Inside a small box on a patient's wrist, this part shares one air supply among five digits. Measure x across, y forward and z up from the middle of the box's top front edge. The room for its chamber is 57.6 mm wide, from y -1.3 to -24.7 and from z -1.6 to -11.5, with screw seats 7.4 mm across at (±6, -17.5); a 1.5 mm lid on the floor closes the chamber. Four ABS valves enter from the front at x ±8.5 and ±25.5, z -5.5, with 4 mm spigots that end at y -3.7 and 5.8 mm shoulders at y -1.5. The supply and the thumb's tube, both 6 x 4 mm silicone, leave through 6 mm openings in the rear wall at x ±17, z -5.5. These openings, like the valves' in the front wall, are slots that run down to the lower edge of the box's cover, so that it drops over the pipes before the base closes it. Carers change the two tubes from outside, beyond y -26. Pressure runs from -65 to 120 kPa, and 20,000 parts are needed a year.

Every connection lies at z -5.5, so the mould parts there, and pins from front and rear form all the bores. The material is ABS, like the valves, which can then be cemented in; the lid is welded on.

The chamber is a trough 57.2 mm wide, 9.5 mm long and 8.1 mm high, open below. That puts it wholly in front of the screw seats. At 120 kPa the lid carries 55 x 6 mm x 0.12 MPa = 40 N, spread over the seam all round.

The front wall is 2.4 mm thick, to give each spigot 2.2 mm of cemented length, and its face stops the valve's shoulder. The other walls are 1.15 mm.

Two 5.8 mm pipes run back through the box's rear wall and end in barbs 6 mm long with a 4.8 mm crest, so the tubes come off without opening the box. Their bores narrow from 2.2 mm at the tip to about 1.8 mm at the chamber, which is the draft for a long core pin.

CAD program (build123d, mm):

```python
"""Distributor. One hose in; four valves and the thumb's tube out"""

from build123d import *

DRAFT = 0.6                     # of the small mouldings
BASE = (Align.CENTER, Align.CENTER, Align.MIN)
TUBE_BORE = 4
BARB_D, BARB_SWELL, BARB_BORE, BARB_L = TUBE_BORE, 1.2, 2.2, 6  # for 6 x 4 tube
BOX_L = 26
BOX_H = 13
BOX_WALL = 1.3
BOX_FLOOR = 1.5
PORT_Z, HOSE_X = -5.5, 17       # the hose on the right, the thumb's tube on the left
PIPE_D = 5.8                    # where air passes the cover's wall
HEADER_W, HEADER_L, HEADER_H, HEADER_WALL, HEADER_FRONT, HEADER_LID = 57.2, 9.5, 8.1, 1.15, 2.4, 1
VALVES = 4
VALVE_PITCH = 17


def valve_x(k):
    return (k - (VALVES - 1) / 2) * VALVE_PITCH


def barb(length=BARB_L, d=TUBE_BORE):
    """A hose tail along z, for a tube of that bore."""
    with BuildPart() as p:
        with BuildSketch(Plane.XZ):
            Polygon((0, 0), (d / 2, 0), (d / 2, length - 3), (BARB_SWELL * d / 2, length - 3), (d / 2 - 0.1, length), (0, length), align=None)
        revolve(axis=Axis.Z)
    return p.part


HEADER_Y, HEADER_Z = -BOX_WALL - 0.2 - HEADER_L / 2, BOX_FLOOR - BOX_H + HEADER_LID + 0.5


def header_room():
    with BuildPart() as p:
        with BuildSketch(Plane.XY.offset(HEADER_Z)):
            with Locations((0, HEADER_Y - (HEADER_FRONT - HEADER_WALL) / 2)):
                Rectangle(HEADER_W - 2 * HEADER_WALL, HEADER_L - HEADER_WALL - HEADER_FRONT)
        extrude(amount=HEADER_H - HEADER_WALL, taper=DRAFT)
    return p.part


def tail_place(side):
    """The root of the hose's barb or the thumb tube's, outside the cover so that either is changed without a tool."""
    return Pos(side * HOSE_X, -BOX_L - 0.3, PORT_Z) * Rot(X=90)


def tail_bore(side):
    return Solid.make_cone(BARB_BORE / 2 - 0.25, BARB_BORE / 2, HEADER_Y + BOX_L + 0.3 + BARB_L, Plane((side * HOSE_X, HEADER_Y, PORT_Z), z_dir=(0, -1, 0)))


room, tail = header_room(), barb()
with BuildPart() as p:
    with BuildSketch(Plane.XY.offset(PORT_Z)) as waist:
        with Locations((0, HEADER_Y)):
            RectangleRounded(HEADER_W, HEADER_L, 1)
    extrude(amount=HEADER_Z + HEADER_H - PORT_Z, taper=DRAFT)
    extrude(waist.sketch, HEADER_Z - PORT_Z, taper=DRAFT)
    with Locations(tail_place(-1), tail_place(1)):
        add(tail)
        Cylinder(PIPE_D / 2, HEADER_Y + BOX_L, align=(Align.CENTER, Align.CENTER, Align.MAX))
    add([tail_bore(-1), tail_bore(1)], mode=Mode.SUBTRACT)
    with Locations(*[Pos(valve_x(k), HEADER_Y, PORT_Z) * Rot(X=-90) for k in range(VALVES)]):
        Cylinder(BARB_D / 2 + 0.02, HEADER_L, align=BASE, mode=Mode.SUBTRACT)
    add(room, mode=Mode.SUBTRACT)

result = p.part
```
